Please design the pillar that carries our lower busbars above the earthed steel floor of a rack power unit. The bars are at 53.5 V and warm, in air of up to about 63 °C.

Measured from the floor's upper face, the bar's underside lies at 14 mm. The bar has a 4.3 mm hole for an M4 screw, which reaches 4.5 mm into the pillar from above. The floor has a countersunk hole for an M3 screw, which reaches 4 mm in from below. Both holes are on the pillar's axis. The two screws must stay insulated from each other.

The next pillar's axis is 15 mm away, and a circuit board's edge passes at 9 mm. Breakers are pushed onto the bars by hand, which loads the pillar's top sideways. In a 5 kA short the upper and lower bars repel each other with about 30 N. Five go into each unit, 10,000 a year.

Bar and floor each need a screw on the same axis, yet no metal may run through. So the pillar has a blind seat at each end, 5.5 mm deep, with a 3 mm web between them. Each seat takes a metal threaded insert, because a thread cut in plastic would creep under the screw's preload. With inserts 4 and 5 mm long, 5 mm remains between metal and metal, and 14 mm along the outside.

At 10,000 a year a mould pays. The material is flame-retardant PBT with 30% glass, which stays stiff beside warm copper and holds the inserts. The mould's halves part along the axis, and a pin in each half forms a seat. The sides lean by 0.5° for release.

The body is a hexagon, 11 mm across flats at the foot, so it can be held while the screws are driven. That leaves about 2.9 mm of wall round the larger seat. Its corners span 12.7 mm and stay clear of the next pillar.

CAD program (FreeCAD, mm):

```python
"""Low insulator."""

import FreeCAD as App
import Part
from FreeCAD import Vector
from math import cos, radians, sin, tan

UP = Vector(0, 0, 1)
DOWN = Vector(0, 0, -1)
SHEET = 1
DRAFT = 0.5
LEAN = tan(radians(DRAFT))
NEGATIVE_Z = 15
INSULATOR_AF, INSULATOR_WEB = 11, 3


def hexagon(af, z):
    """A hexagonal wire at height z, af across its flats, with two flats facing along x."""
    r = af / 2 / cos(radians(30))
    corners = [Vector(r * cos(radians(a)), r * sin(radians(a)), z) for a in range(30, 390, 60)]
    return Part.makePolygon(corners + corners[:1])


def drafted_rod(at, way, d, length):
    """A moulded post or hole, d across where it starts."""
    return Part.makeCone(d / 2, d / 2 - length * LEAN, length, at, way)


bar_z = NEGATIVE_Z

high = bar_z - SHEET
pillar = Part.makeLoft(
    [hexagon(INSULATOR_AF, 0), hexagon(INSULATOR_AF - 2 * high * LEAN, high)], True, True
)
for z, way, thread in ((0, UP, 3), (high, DOWN, 4)):
    pillar = pillar.cut(drafted_rod(Vector(0, 0, z), way, thread + 1, (high - INSULATOR_WEB) / 2))

result = pillar
Part.show(result)
```
